A cleaning robot's side hatch cover is held only by magnets, and I need the piece that they grip. Two go on each robot, so 8,000 a year.

Heights are from the floor. The piece hangs from the edge of the base plate, which is 5 mm S235 with its faces at 146 and 151 mm. You may notch that edge; it lies 2.5 mm inboard of the magnets' contact plane. The cover brings two 10 mm magnets, at 54 and 106 mm, and between them at 80 mm a peg that reaches 3 mm past the contact plane and stops the cover from sliding. The peg is 4.2 mm at its root and tapers to 3.9 mm at the contact plane.

Someone may lean on one end of the cover with 100 N, at worst all at the lower magnet. Keep within 11 mm behind the contact plane and within 10 mm either side of the magnets' line, because wheel and brush gear move there. Stay above 42 mm. Expect splashes.

The magnets need steel, and the piece hangs from a steel plate, so I cut it from the same 5 mm S235. It is a flat laser-cut strip, welded into a notch in the plate's edge and powder coated.

The strip is 14 mm wide, which covers the 10 mm magnets with 2 mm to spare each side and stays inside the 20 mm of room. It runs from 46 mm up to the plate's top at 151 mm, so the weld has the plate's full thickness.

The worst push acts 92 mm below the plate: 100 · 92 / (14 · 5² / 6) = 158 MPa, against a yield of 235. At 4 mm thick it would reach 246 MPa, past yield.

The peg's hole is drilled to 4.5 mm, which leaves 0.6 mm of play at the contact plane, less some 0.15 mm for the powder coat. The corners have a 2 mm radius.

The model, in CadQuery:

```python
"""Hatch keeper. z = 0 is the floor, y = 0 the magnets' line and x = 0 the robot's middle; the contact plane is at x = -252.5."""

import cadquery as cq

PLATE_Z = 146
PLATE_T = 5
PLATE_TOP = PLATE_Z + PLATE_T
KEEPER_X = -250
KEEPER_Z = 80
HATCH_MAGNETS = (54, 106)
HATCH_PEG = 4.2
KEEPER_W, KEEPER_FACE = 14, KEEPER_X - PLATE_T / 2  # the keepers are as thick as the base plate, and let halfway into its edge
KEEPER_BOTTOM = HATCH_MAGNETS[0] - 8

keeper = (
    cq.Workplane("YZ", origin=(KEEPER_FACE, 0, (KEEPER_BOTTOM + PLATE_TOP) / 2))
    .rect(KEEPER_W, PLATE_TOP - KEEPER_BOTTOM)
    .extrude(PLATE_T)
    .edges("|X")
    .fillet(2)
    .faces("<X")
    .workplane(origin=(KEEPER_FACE, 0, KEEPER_Z))
    .hole(HATCH_PEG + 0.3)
)

result = keeper
```
